The middle housing of a 250 W underwater thruster holds its motor dry at 200 m (2 MPa) and passes its heat to the sea. Measured from the aft end, the stator, 40 mm across, lies from 14 to 64 mm, with windings 4 mm longer at each end. The fore bearing, 22 mm across and 6 wide, starts at 72 mm and must be free to slide. The rotor runs with a 0.4 mm air gap; its aft bearing sits in a ring whose sealed spigot, 8 mm long, enters a 41 mm bore. A nose closes the fore end with a like spigot. Each is held by six M3 screws on a 48 mm circle. A cable entry with an M12 thread 7 mm long leaves sideways between bearing and nose. Band clamps for 50 to 70 mm grip the outside. 400 are needed a year.

What matters most is the 0.4 mm air gap. The seats of stator, fore bearing and aft ring are therefore all bored from the aft end in one chucking. Aluminium 6061, anodised, carries the stator's heat straight to the water.

The outside is 56 mm, set by the end screws: an M3 thread on the 48 mm circle leaves 2 mm to the 41 mm bore and 2.5 mm outside. Even beside a thread, where 4.5 mm of wall remain, it sees only 2 × 28 / 4.5 = 12 MPa at depth.

The stator is bonded in and stops against a step. Its seat is bored to 40.04 mm. A hard coat of 0.04 mm, half of which grows inward, would close that to 40.00 mm and leave no room for the bond, so this seat is masked before anodising, like the fore bearing's. The fore bearing has a sliding seat with 0.3 mm of end room, so the shaft is never clamped between two bearings. A 5 mm hole through the web beside it leads the wires to a room of 38 mm bore. There a spot face at 26 mm radius leaves a 7 mm wall, just the length of the cable entry's thread. The tube is 106 mm long.

The model, in OpenSCAD:

```openscad
/* Thruster tube. */

$fn = 96;
eps = 0.01;

PITCH = 0.5;  // ISO 261, M3
BOND = 0.04;  // play of the stator in its bonded seat, which is masked before anodising
EDGE = 0.4;  // chamfers
LEAD_IN = 0.8;
THRUSTER_D = 56;
TUBE_L = 106;
MOUTH_D = 41;
MOUTH_L = 9;
STATOR_D = 40;
STATOR_AT = 14;
STACK = 50;
BEARING_D = 22;
BEARING_W = 6;
SHOULDER_D = 19;
FORE_BEARING = 72;
SLIDE = 0.01;  // play of the fore bearing in its masked H7 seat; the aft bearing locates the shaft
FORE_SEAT_R = (BEARING_D + SLIDE) / 2;
FORE_SEAT_END = FORE_BEARING + BEARING_W + 0.3;  // end float, so that tube, ring and shaft never clamp the bearings
WEB_END = 81;
WIRE_ROOM_D = 38;
WIRE_HOLE_D = 5;
WIRE_HOLE_X = -15;
PORT_Z = 90;
PORT_FLAT = 26;
PORT_FLAT_D = 20;
THRUSTER_BOLT_R = 24;
THRUSTER_BOLTS = 6;
THRUSTER_THREAD = 8;
LARGE_GLAND_D = 12;

// Places round the axis.
module bolt_circle(radius, count, start = 0)
    for (i = [0 : count - 1])
        rotate([0, 0, start + 360 * i / count])
            translate([radius, 0, 0])
                children();

// Depth of the core hole under a blind thread.
function drilled(depth) = depth + 2 * PITCH;

// Blind thread down from z = 0, with its core hole and the drill's point.
module tapped(d, depth) {
    core = (d - PITCH) / 2;
    floor_z = -drilled(depth);
    rotate_extrude()
        polygon([
            [0, 0.5], [0, floor_z - 0.6 * core], [core, floor_z],
            [core, -depth], [d / 2, -depth], [d / 2, 0.5]
        ]);
}

// Round hole from z = 0 down to depth, and up by above.
module bore(d, depth, above = 0.5)
    translate([0, 0, -depth])
        cylinder(d = d, h = depth + above);

module thruster_bolts()
    bolt_circle(THRUSTER_BOLT_R, THRUSTER_BOLTS, 180 / THRUSTER_BOLTS)
        tapped(3, THRUSTER_THREAD);

r = THRUSTER_D / 2;
mouth = MOUTH_D / 2;
seat = (STATOR_D + BOND) / 2;
stack_end = STATOR_AT + STACK;

// The outline of the turned piece, as [radius, z].
module half_section()
    polygon([
        [r - EDGE, 0], [r, EDGE],
        [r, TUBE_L - EDGE], [r - EDGE, TUBE_L],
        [mouth + LEAD_IN, TUBE_L], [mouth, TUBE_L - LEAD_IN],
        [mouth, TUBE_L - MOUTH_L],
        [WIRE_ROOM_D / 2, TUBE_L - MOUTH_L],
        [WIRE_ROOM_D / 2, WEB_END],
        [SHOULDER_D / 2, WEB_END],
        [SHOULDER_D / 2, FORE_SEAT_END],
        [FORE_SEAT_R, FORE_SEAT_END],
        [FORE_SEAT_R, FORE_BEARING + EDGE], [FORE_SEAT_R + EDGE, FORE_BEARING],
        [seat - 1.4, FORE_BEARING],
        [seat - 1.4, stack_end],
        [seat, stack_end],
        [seat, MOUTH_L + 1],
        [mouth, MOUTH_L],
        [mouth, LEAD_IN], [mouth + LEAD_IN, 0]
    ]);

module tube()
    difference() {
        rotate_extrude($fn = 192) half_section();

        translate([PORT_FLAT, 0, PORT_Z]) rotate([0, 90, 0]) {
            bore(PORT_FLAT_D, 0, above = 5);
            bore(LARGE_GLAND_D, PORT_FLAT - WIRE_ROOM_D / 2 + 2);
        }

        translate([WIRE_HOLE_X, 0, WEB_END])
            bore(WIRE_HOLE_D, WEB_END - FORE_BEARING + eps);

        mirror([0, 0, 1]) thruster_bolts();
        translate([0, 0, TUBE_L]) thruster_bolts();
    }

tube();
```
